- A drone rotor's two folding blades are held between an upper and a lower one of these, which are identical.
- Datum: the rotor axis.
- Motor hub: flat face, four M6 threads on 34 x 26 mm, and a 26.0 mm round shaft head standing 3 mm proud.
- Blade pivots: M8 bolts 50 mm either side of the axis, in line with the 34 mm spacing.
- Between the two plates each pivot has a steel bush 20.6 mm long, with 35 mm friction washers on both faces of the blade. The blade needs to turn through about 100° each way, and its root, 44 mm wide and 14 mm thick, comes within 26.3 mm of the axis as it does.
- Each blade pulls outward with 5.8 kN at 2,550 rpm, shared by the two plates.
- Outdoors; fatigue matters.
- Yearly need: 32,000.

Each plate carries 2.9 kN from one pivot straight to the other, so the best shape is a flat bar with a boss. It is 5 mm thick and tapers from about 53 mm wide in the middle. At the pivot hole about 155 mm² remains, which gives 19 MPa, and the M8 bolt bears with 72 MPa.

I forge it in 6061-T6. The grain then runs along the pull, and 32,000 a year pay for the die. The walls have 5° of draft. Milling faces the boss and makes the holes. If the boss met the plate in a sharp corner, forging could fold the metal into a lap there and fatigue cracks could start, so that corner has a 3 mm radius. It rises 2.7 mm and stays clear of the washers, and of the blade, which turns 3.3 mm above the plate.

The boss is 50 x 42 mm and brings the height to 15.3 mm. Two clamps, boss to boss, therefore leave exactly the bush's 20.6 mm, and the blade root still turns clear of the boss. A 26.1 mm bore centres the lower clamp on the shaft head, so its 6.6 mm screw holes don't have to; the blade bolts line up the upper one.

The part in CadQuery (millimetres):

```python
"""Blade clamp. Two of these, boss to boss, hold a pair of blades."""

import cadquery as cq

CLEAR = {2.9: 3.2, 3: 3.4, 4: 4.5, 4.2: 4.6, 5: 5.5, 6: 6.6, 8: 8.2}  # clearance holes by screw
SHAFT_HEAD = 26
HUB_SCREWS = [(sx * 17, sy * 13) for sx in (-1, 1) for sy in (-1, 1)]
BLADE_PIVOT = 50
ROOT_T = 14
RUBBER_T = 1.5
ACETAL_T = 2
CLAMP_T = 5
RUBBER_SQUEEZE = 0.2  # the bush is this much short for each rubber washer, which gives the blade its friction
BLADE_STACK = ROOT_T + 2 * (RUBBER_T - RUBBER_SQUEEZE + ACETAL_T)

CLAMP_H = CLAMP_T + BLADE_STACK / 2
CLAMP_BORE = SHAFT_HEAD + 0.1

END = BLADE_PIVOT + 18
plate = (
    cq.Sketch()
    .polygon([(END, -17), (END, 17), (0, 27), (-END, 17), (-END, -17), (0, -27), (END, -17)])
    .vertices("<X or >X")
    .fillet(16)
    .reset()
    .vertices("<Y or >Y")
    .fillet(60)
    .reset()
)
boss = cq.Sketch().rect(50, 42).vertices().fillet(8).reset()

clamp = (
    cq.Workplane("XY")
    .placeSketch(plate)
    .extrude(CLAMP_T, taper=5)
    .union(cq.Workplane("XY", origin=(0, 0, CLAMP_T)).placeSketch(boss).extrude(CLAMP_H - CLAMP_T, taper=5))
)

# the boss's foot: against laps and fatigue, and low enough to pass under the blade
clamp = clamp.edges(cq.selectors.BoxSelector((-26, -22, CLAMP_T - 0.1), (26, 22, CLAMP_T + 0.1))).fillet(3)

clamp = (
    clamp.copyWorkplane(cq.Workplane("XY"))
    .pushPoints([(0, 0)])
    .circle(CLAMP_BORE / 2)
    .cutThruAll()
    .pushPoints(HUB_SCREWS)
    .circle(CLEAR[6] / 2)
    .cutThruAll()
    .pushPoints([(BLADE_PIVOT, 0), (-BLADE_PIVOT, 0)])
    .circle(CLEAR[8] / 2)
    .cutThruAll()
)

result = clamp
```
